This plate closes an air-released brake and backs its disc against 12 kN; 120 a year. In mm from the mounting face, it seats on a Ø190 body at 30, bore Ø165, with eight M6 on Ø176 from 22.5°, four M5 on Ø177 from 45° and a Ø6 dowel at R88.5, 180°; a stepped piston has its Ø165 step at 19 and its Ø129.8 neck up to 28.9, and air at 0.6 MPa works between them; the disc, Ø128, ends at 30.8 and needs a 0.2 gap to a 1 thick bonded lining; a Ø62 hub turns in the middle. Air enters from behind by M5 elbows, for release at R74, −5°, and for assist at R88, 4°, which passes on into the body through a 4 x 1.5 O-ring sunk in the body's seat; behind, an arm sweeps past at 41, and a stop block taking 6 kN needs two M8 at R74, ±20.5°, and two Ø8 dowels at R88.5, ±15°, beside switches on M3 at R48.4, ±8.4° and ±22.6°.

The plate must seal a ring of air, back the lining and anchor a stop. I turn it from C45 with a nose, 130 to 164.8 mm across, that reaches into the body to 20.5 mm. Grooves inside and outside the nose hold O-rings against piston neck and body, so the air stays between them.

The lining's face is at 32 mm, which gives 1 mm for the lining and 0.2 mm of gap. The back is at 40 mm, 1 mm clear of the sweeping arm. The heads of the plate's own screws are sunk for the same reason.

The nose also gives 19.5 mm of metal where the stop block sits, so its M8 threads can be 12 mm deep without opening the air space. Eight M6 screws share the 12 kN, 1.5 kN each.

Three 5 mm holes at R51, inside the lining, let a depth gauge read the disc's gap. The bore is 64 mm, 1 mm clear of the hub. All holes are drilled from the back, and the plate is blackened.

The part in FreeCAD (millimetres):

```python
"""Clamp plate."""

from math import cos, radians, sin
import FreeCAD as App
import Part
from FreeCAD import Vector

PLAY = 0.1
DOWEL_PRESS = {6: 5.98, 8: 7.97}
CLAMP_R = 95
CYLINDER_TOP = 30
CLAMP_BACK = 40
PISTON_MID = 65
PISTON_OUT = 82.5
PLATE_FACE = 32
GAUGE_HOLES, GAUGE_D = (51, 3, 60), 5  # a depth gauge reads the disc's gap through them
PLATE_NOSE = 20.5
PLATE_BORE = 32
GROOVE_DEPTH = 2.4
GROOVE_WIDTH = 4
PLATE_GROOVE = 23
CLAMP_SCREWS = (88, 8, 22.5)
CARTRIDGE_SCREWS = (88.5, 4, 45)
PLATE_DOWEL = (88.5, (180,))
RELEASE_PORT = (74, -5)
ASSIST_PORT = (88, 4)
SWITCH_ANGLES = (15.5, -15.5)
SWITCH_SCREWS = [(48, 6), (48, -6)]
STOP_SCREWS, STOP_THREAD, STOP_DOWELS = (74, (20.5, -20.5)), 12, (88.5, (15, -15))
CLEAR = {3: 3.4, 4: 4.5, 5: 5.5, 6: 6.6, 8: 9}
SINK = {5: (10, 5.5), 6: (11, 6.5), 8: (14, 9)}
PITCH = {3: 0.5, 4: 0.7, 5: 0.8, 6: 1, 8: 1.25, 10: 1, 12: 1.75}
TAP_DRILL = {3: 2.5, 4: 3.3, 5: 4.2, 6: 5, 8: 6.8, 10: 9, 12: 10.2}
CLAMP_PLATE = [(PLATE_BORE, PLATE_FACE, 0.5), (PISTON_MID, PLATE_FACE), (PISTON_MID, PLATE_NOSE, 1), (PISTON_OUT - PLAY, PLATE_NOSE, 1),
               (PISTON_OUT - PLAY, CYLINDER_TOP), (CLAMP_R - 0.5, CYLINDER_TOP, 0.5), (CLAMP_R - 0.5, CLAMP_BACK, 0.5), (PLATE_BORE, CLAMP_BACK, 0.5)]
PLATE_GROOVES = [(PISTON_OUT, -1, PLATE_GROOVE), (PISTON_MID, 1, PLATE_GROOVE)]


def polar(r, angle):
    return r * cos(radians(angle)), r * sin(radians(angle))


def bolt_circle(r, count, start=0):
    return [polar(r, start + 360 * k / count) for k in range(count)]


def spaced(r, angles):
    return [polar(r, angle) for angle in angles]


def chamfered(profile):
    """A turned section's corners, with its chamfers worked in."""
    points = []
    for before, p, after in zip(profile[-1:] + profile[:-1], profile, profile[1:] + profile[:1]):
        here = Vector(p[0], 0, p[1])
        if len(p) > 2:
            for q in (before, after):
                points.append(here + (Vector(q[0], 0, q[1]) - here).normalize() * p[2])
        else:
            points.append(here)
    return points


def section(profile):
    points = chamfered(profile)
    return Part.Face(Part.makePolygon(points + points[:1]))


def ring(inner, outer, front, rear):
    """The section of a plain ring."""
    return section([(inner, front), (outer, front), (outer, rear), (inner, rear)])


def groove(r, way, front):
    """The section of an O-ring groove."""
    return ring(*sorted((r - way, r + way * GROOVE_DEPTH)), front, front + GROOVE_WIDTH)


def turned(face):
    return face.revolve(Vector(0, 0, 0), Vector(0, 0, 1), 360)


def holes(points, d, start, end):
    """Cutters for a pattern of plain holes along z."""
    return [Part.makeCylinder(d / 2, abs(end - start), Vector(x, y, min(start, end))) for x, y in points]


def tapped(points, d, start, length):
    """Cutters for blind tapped holes: the thread, and the tap drill two pitches deeper."""
    pitch = PITCH[d]
    return holes(points, d, start, start + length) + holes(points, TAP_DRILL[d], start, start + length + (2 * pitch if length > 0 else -2 * pitch))


def sunk(points, d, start, end):
    """Cutters for counterbored clearance holes."""
    size, depth = SINK[d]
    return holes(points, CLEAR[d], start, end) + holes(points, size, start, start + (depth if end > start else -depth))


def switch_screws():
    points = []
    for angle in SWITCH_ANGLES:
        turn = App.Rotation(Vector(0, 0, 1), angle)
        for x, y in SWITCH_SCREWS:
            p = turn.multVec(Vector(x, y, 0))
            points.append((p.x, p.y))
    return points


part = turned(section(CLAMP_PLATE))
for seal in PLATE_GROOVES:
    part = part.cut(turned(groove(*seal)))
part = part.cut(sunk(bolt_circle(*CLAMP_SCREWS), 6, CLAMP_BACK, CYLINDER_TOP) + sunk(bolt_circle(*CARTRIDGE_SCREWS), 5, CLAMP_BACK, CYLINDER_TOP))
for port, end in ((RELEASE_PORT, PLATE_NOSE), (ASSIST_PORT, CYLINDER_TOP)):
    part = part.cut(holes([polar(*port)], 5, CLAMP_BACK, CLAMP_BACK - 7) + holes([polar(*port)], TAP_DRILL[5], CLAMP_BACK, end))
part = part.cut(holes(spaced(*PLATE_DOWEL), DOWEL_PRESS[6], CLAMP_BACK, CYLINDER_TOP) + holes(spaced(*STOP_DOWELS), DOWEL_PRESS[8], CLAMP_BACK, CYLINDER_TOP))
part = part.cut(tapped(spaced(*STOP_SCREWS), 8, CLAMP_BACK, -STOP_THREAD))
part = part.cut(holes(switch_screws(), 3, CLAMP_BACK, PLATE_FACE) + holes(bolt_circle(*GAUGE_HOLES), GAUGE_D, CLAMP_BACK, PLATE_FACE))

result = part.removeSplitter()
Part.show(result)
```
